In a robot's wrist, a short shaft takes the tool's drive from a mitre gear to a spur gear. Two identical ones are used in each robot, 3,000 a year. Everything below is measured along the shaft from the point where the mitre gears' axes meet.

- Mitre gear: module 2, 20 teeth, 8 mm face width, bore 15 S6, 5 mm keyway, hub ending at 32 mm. A 1 mm shim follows.
- Two 6002 C3 ball bearings (15 × 32 × 9), at 33 to 42 mm and 81 to 90 mm. The first takes the mitre gear's thrust.
- Spur gear: bore 15 S6, 5 mm keyway, from 90 to 111 mm. It must be drawn on and held from its outer end.
- Between the bearings the housing's bore is 28 mm.
- Torque reaches 27 N·m in both directions, at up to 2,400 rpm.
- The shaft is assembled with its gears and bearings on the bench, and runs in grease.

Both bearings need a shoulder, so the shaft has a Ø19 collar, 39 mm long, between their inner rings. It is turned from C45, from both ends up to that collar, and ground.

The gear seats are 15 h6, for a press fit in the S6 hubs. The bearing journals are 0.005 mm larger, to grip the inner rings. A groove 1 mm wide and 0.2 mm deep parts each journal from the gear seat beside it, so each can be ground to its own size.

Each end has a seat for a 5 × 5 × 18 key, which backs up the press fit. An M6 thread in the rear end draws the spur gear on and then clamps it. The shaft stops at 110.5 mm, half a millimetre inside the gear, so the end washer bears on the gear and not on the shaft.

In torsion the weakest section is at a key seat, with a torsional modulus of about 590 mm³. At 27 N·m it bears 27,000 / 590 = 46 MPa in shear.

The mitre gear also bends the shaft. Its teeth push with 27,000 / 17.2 = 1,570 N at their mean radius, 20.3 mm ahead of the first bearing's middle. That is 31,900 N·mm on a section modulus of 331 mm³, or 96 MPa, which reverses with every turn. Even if both met in one section, they would make √(96² + 3 × 46²) = 125 MPa. Under a pressed-on hub or ring, normalised C45 lasts at about 130 MPa, so it needs no hardening, but has little to spare at the peak torque.

The model, in build123d:

```python
"""Cross shaft, along z from its mitre gear's end, which lies 12 mm from the point where the mitre gears' axes meet."""

from functools import cache
from typing import NamedTuple
from build123d import *

PX = (1, 0, 0)
PZ = (0, 0, 1)
PITCH = {3: 0.5, 4: 0.7, 5: 0.8, 6: 1, 8: 1.25, 10: 1.5, 12: 1.75, 16: 2, 20: 2.5}
CLEARANCE = {3: 3.4, 4: 4.5, 5: 5.5, 6: 6.6, 8: 9, 10: 11, 12: 13.5, 16: 17.5, 20: 23}
CLINCH_SHANK = 8.7
PIN_PLAY = 0.1
DOWELS = {6: (16, 10), 8: (20, 12), 12: (32, 17)}  # ISO 8734: length, and how much of it is pressed in


class Holes(NamedTuple):
    """Like holes whose mouths lie at points on a face that looks along out."""
    out: tuple
    points: list
    size: float  # the screw's, or the reamer's
    depth: float
    kind: str  # clear, loose, blind, through (both tapped), port (M10 x 1), clinch (for a press nut), reamed, dowel (reamed, blind) or pin (a slip fit, blind)
    spot: tuple = ()  # spot face or counterbore over the mouth: diameter, height

    @property
    def pitch(self):
        return 1 if self.kind == "port" else PITCH[self.size]

    @property
    def d(self):
        return {"clear": CLEARANCE[self.size], "loose": self.size + 1.5, "clinch": CLINCH_SHANK, "pin": self.size + PIN_PLAY}.get(self.kind, self.size)

    @property
    def core(self):
        return round(self.size - self.pitch - 0.001 * (self.size == 12) + 0.001 * (self.size == 8), 1)

    @property
    def core_depth(self):
        return self.depth + 3 * self.pitch

    def under(self, depth, kind="blind", gasket=0):
        """The tapped holes that take the screws of these."""
        return Holes(self.out, [p - Vector(self.out) * (self.depth + gasket) for p in self.points], self.size, depth, kind)

    def pressed(self):
        """The holes across the joint that hold the dowels of these."""
        return Holes(tuple(-v for v in self.out), self.points, self.size, DOWELS[self.size][1], "dowel")

    def seats(self, frame=Location()):
        return [frame * stand(self.out, p) for p in self.points]

    def moved(self, frame):
        return self._replace(out=tuple(round(v, 9) for v in Plane(frame * stand(self.out)).z_dir), points=[(frame * Pos(p)).position for p in self.points])


class Turned(NamedTuple):
    """A round piece from z = 0 up: (diameter, end) steps outside and inside."""
    outside: tuple
    inside: tuple = ()


class Gear(NamedTuple):
    """A spur gear along z: teeth from 0 to face, hub on to length."""
    module: float
    teeth: int
    face: float
    hub: float
    length: float
    shaft: float
    key: float
    set_screw: bool = False

    @property
    def radius(self):
        return self.module * self.teeth / 2


class Circlip(NamedTuple):
    groove: float
    wide: float  # of the groove
    thick: float
    lug: float
    back: float
    gap: float
    eye: float


class Reducer(NamedTuple):
    """A two-stage cycloidal reducer along z: output face at 0, body down."""
    flange: float
    body: float
    length: float
    nose: float  # the carrier stands so far out of the case
    flange_at: float
    flange_thick: float
    circle: float
    bolts: tuple  # angles of the holes in its flange
    screw: int
    tapped: bool
    carrier: float
    lip: float
    plate: float
    hollow: float
    sun: float
    pattern: tuple  # carrier threads: size, radius, angles
    ring: float  # bore of the O-ring in the output face, inside the screws, or outside them where they pass through
    dowel: tuple  # in the carrier: size, radius, angle
    spigot: float = 0
    through: bool = False  # its screws pass through the carrier's posts from behind, and the link that holds its case lies before the flange


def evenly(count):
    return tuple((k + 0.5) * 360 / count for k in range(count))


def clusters(middles, spread):
    return tuple(m + s for m in middles for s in spread)


def stand(out, at=(0, 0, 0)):
    """The place that turns a piece's z along out."""
    return Plane(at, x_dir=PX if abs(out[0]) < 1e-6 else Vector(PZ).cross(Vector(out)), z_dir=out).location


FOREARM_LENGTH = 1015
BREAK = 0.5
GRIP = 0.02
JOURNAL = 0.01
J6_SHAFT_D = 15
WRIST_REDUCER = Reducer(178, 146, 64, 3, 25, 20, 161, clusters(evenly(4), (-22, -11, 0, 11, 22)), 8, False, 126, 136, 20, 36, 56, ((10, 56, clusters((92, 268), (-20.5, 0, 20.5))),), 70, (8, 56, 180), 62)
KEY_RISE = {5: 2, 6: 2.5, 8: 3, 10: 3}  # DIN 6885: a key of this width stands so far out of its shaft
KEY = 5
KEY_LENGTH = 18
GEAR_STEP = 26  # between the three gear planes behind the forearm
J5_WHEEL, J4_WHEEL = (Gear(2, 50, 14, shaft + 14, 24, shaft, KEY, True) for shaft in (30, 45))
J6_WHEEL, CROSS_GEAR = Gear(2, 50, 14, 29, 22, J6_SHAFT_D, KEY), Gear(2, 42, 12, 25, 21, J6_SHAFT_D, KEY)
SMALL_BEVEL = (20, 8, J6_SHAFT_D, 28, 32)
B6002 = (15, 32, 9)
B6206 = (30, 62, 16)
B6909 = (45, 68, 12)
HK1516, HK3020 = (15, 21, 16, 2, 20), (30, 37, 20, 2.5, 31)  # bore, outside, width, needle, count; their seals part the elbow's grease from the wrist's
AXK1528 = (15, 28, 4)
SHIM = (15, 21, 1)
CIRCLIP_15 = Circlip(14.3, 1.1, 1, 3.6, 2.2, 3.3, 1.7)  # DIN 471
CIRCLIP_30 = Circlip(29.2, 1.6, 1.5, 0, 2.3, 4, 0)  # snap ring SW 30; its groove is plunge-ground 0.4 deep, and holds 3.7 kN
CIRCLIP_45 = Circlip(44, 1.6, 1.5, 0, 2.3, 4, 0)  # snap ring SW 45
ROOT_X = -285
ROOT_PILOT_LONG = 12
GEARBOX_ROOM = (-261, -182)
FOREARM_FRONT = 223
FOREARM_ROOT = FOREARM_LENGTH + ROOT_X
FOREARM_END = FOREARM_ROOT + ROOT_PILOT_LONG
J4_OUTPUT = FOREARM_FRONT - WRIST_REDUCER.flange_thick - WRIST_REDUCER.flange_at
NECK_BEARING = 72
LEG_FACE = -113
CARTRIDGE_NOSE = SMALL_BEVEL[4] + SHIM[2]
WHEEL_BACK = FOREARM_LENGTH + GEARBOX_ROOM[1] - 2
J6_BEARING, MITRE_TIP = WHEEL_BACK + 3, 12
J6_SHAFT = (MITRE_TIP, J6_BEARING + B6002[2])  # both ends
J6_CIRCLIP = WHEEL_BACK - J6_WHEEL.length - CIRCLIP_15.thick
J5_SHAFT = (SMALL_BEVEL[4] + AXK1528[2], J6_CIRCLIP - SHIM[2] - AXK1528[2])
J5_HELD = (NECK_BEARING, NECK_BEARING + B6206[2])  # between the tube's snap rings
J4_SHAFT = (J4_OUTPUT + WRIST_REDUCER.length - 26, WHEEL_BACK - 2 * GEAR_STEP)
CROSS_GEAR_BACK = -LEG_FACE - 2
CROSS_COLLAR_D, CROSS_COLLAR = 19, (CARTRIDGE_NOSE + B6002[2], CROSS_GEAR_BACK - CROSS_GEAR.length - B6002[2])  # between the inner rings; the front bearing takes the mitre's thrust, the rear one floats
CROSS_SHAFT = (MITRE_TIP, CROSS_GEAR_BACK - BREAK)  # its end screw clamps gear and inner ring to the collar
REAR_BEARING = FOREARM_END - 8 - B6909[2]
J4_HELD = (REAR_BEARING, REAR_BEARING + B6909[2])  # between the tube's snap rings
KEY_IN = 11  # a key's middle from its shaft's end


def outline(*corners):
    """A polygon; a third figure rounds its corner."""
    with BuildSketch() as sketch:
        clockwise = sum(a[0] * b[1] - a[1] * b[0] for a, b in zip(corners, (*corners[1:], corners[0]))) < 0
        Polygon(*[c[:2] for c in corners[::-1 if clockwise else 1]], align=None)
        for x, y, radius in (c for c in corners if len(c) > 2 and c[2]):
            fillet(sketch.vertices().sort_by_distance((x, y, 0))[0], radius)
    return sketch.face()


def spin(profile, place=Location(), mode=Mode.ADD):
    """Revolves (radius, height) corners about the z of a place."""
    add(place * Solid.revolve(Plane.XZ * outline(*profile), 360, Axis.Z), mode=mode)


def drill(*patterns):
    for h in patterns:
        r, rise = h.d / 2, h.spot[1] if h.spot else 0
        mouth = [(0, rise), (h.spot[0] / 2, rise), (h.spot[0] / 2, 0)] if h.spot else [(0, 0)]
        foot = {"blind": [(h.core / 2, -h.depth), (h.core / 2, -h.core_depth), (0, -h.core_depth - 0.3 * h.core)], "pin": [(0, -h.depth - 0.6 * r)],
                "dowel": [(r, -h.depth - 1), (0, -h.depth - 1 - 0.6 * r)]}.get(h.kind, [(0, -h.depth)])
        tool = Solid.revolve(Plane.XZ * outline(*mouth, (r, 0), (r, -h.depth), *foot), 360, Axis.Z)
        add([seat * tool for seat in h.seats()], mode=Mode.SUBTRACT)


def contour(steps, way):
    """The (radius, z) line of stepped diameters, with the edges broken; way is 1 outside and -1 inside."""
    line, start = [], 0
    for k, (d, end) in enumerate(steps):
        r = d / 2
        line += [(r - way * BREAK, start), (r, start + BREAK)] if k == 0 or way * (d - steps[k - 1][0]) > 2 * BREAK else [(r, start)]
        line += [(r, end - BREAK), (r - way * BREAK, end)] if k == len(steps) - 1 or way * (d - steps[k + 1][0]) > 2 * BREAK else [(r, end)]
        start = end
    return line


def turn(piece):
    spin(contour(piece.outside, 1) + (contour(piece.inside, -1)[::-1] or [(0, piece.outside[-1][1]), (0, 0)]))


def stepped(d, ends, start, *steps):
    """The outside of a shaft that is plain but for its journals, grooves and collars, which follow each other from start."""
    return tuple((size, end - ends[0]) for size, end in ((d, start), *steps, (d, ends[1])))


ROD_RELIEF, RELIEF_UNDER = 1, 0.4  # a run-out groove parts each journal of a cross shaft from the h6 length beside it
J5_BORE = 20.64
J4_LENGTH, J5_LENGTH, CROSS_LENGTH = (back - front for front, back in (J4_SHAFT, J5_SHAFT, CROSS_SHAFT))
J4_TUBE = Turned(stepped(J4_WHEEL.shaft, J4_SHAFT, J4_HELD[0] - CIRCLIP_45.wide, (CIRCLIP_45.groove, J4_HELD[0]), (B6909[0] + JOURNAL, J4_HELD[1]), (CIRCLIP_45.groove, J4_HELD[1] + CIRCLIP_45.wide)),
                 ((HK3020[1] - 1, J4_LENGTH - HK3020[2]), (HK3020[1] - GRIP, J4_LENGTH)))
J5_TUBE = Turned(stepped(J5_WHEEL.shaft, J5_SHAFT, J5_HELD[0] - CIRCLIP_30.wide, (CIRCLIP_30.groove, J5_HELD[0]), (B6206[0] + JOURNAL, J5_HELD[1]), (CIRCLIP_30.groove, J5_HELD[1] + CIRCLIP_30.wide)),
                 ((HK1516[1] - GRIP, HK1516[2]), (J5_BORE, J5_LENGTH - HK1516[2]), (HK1516[1] - GRIP, J5_LENGTH)))
J6_ROD = Turned(stepped(J6_SHAFT_D, J6_SHAFT, WHEEL_BACK - J6_WHEEL.length - CIRCLIP_15.wide, (CIRCLIP_15.groove, WHEEL_BACK - J6_WHEEL.length)))
CROSS_JOURNAL = B6002[0] + JOURNAL / 2  # k6, which leaves 0.011 of a C3 bearing's 0.018
CROSS_ROD = Turned(stepped(J6_SHAFT_D, CROSS_SHAFT, CARTRIDGE_NOSE, (B6002[0] - RELIEF_UNDER, CARTRIDGE_NOSE + ROD_RELIEF), (CROSS_JOURNAL, CROSS_COLLAR[0]), (CROSS_COLLAR_D, CROSS_COLLAR[1]),
                           (CROSS_JOURNAL, CROSS_COLLAR[1] + B6002[2] - ROD_RELIEF), (B6002[0] - RELIEF_UNDER, CROSS_COLLAR[1] + B6002[2])))
KEY_SEATS = {J4_TUBE: (KEY_IN, J4_LENGTH - KEY_IN), J5_TUBE: (KEY_IN, J5_LENGTH - KEY_IN), J6_ROD: (KEY_IN, WHEEL_BACK - J6_SHAFT[0] - KEY_IN), CROSS_ROD: (KEY_IN, CROSS_LENGTH - KEY_IN)}
END_HOLES = {rod: Holes(PZ, [Vector(0, 0, rod.outside[-1][1])], 6, 13, "blind") for rod in (J6_ROD, CROSS_ROD)}  # the warmed spur gear is drawn on by this thread


def key_place(shaft, z):
    return Plane((shaft / 2 + KEY_RISE[KEY] - KEY, 0, z), x_dir=PZ, z_dir=PX).location


def key_seats(shaft, *middles):
    add([key_place(shaft, z) * make_parallel_key() for z in middles], mode=Mode.SUBTRACT)


@cache
def keyed_shaft(rod):
    with BuildPart() as shaft:
        turn(rod)
        key_seats(rod.outside[0][0], *KEY_SEATS[rod])
        if rod in END_HOLES:
            drill(END_HOLES[rod])
    return shaft.part


@cache
def make_parallel_key():
    with BuildPart() as key:
        with BuildSketch():
            SlotOverall(KEY_LENGTH, KEY)
        extrude(amount=KEY)
    return key.part


result = keyed_shaft(CROSS_ROD)
```
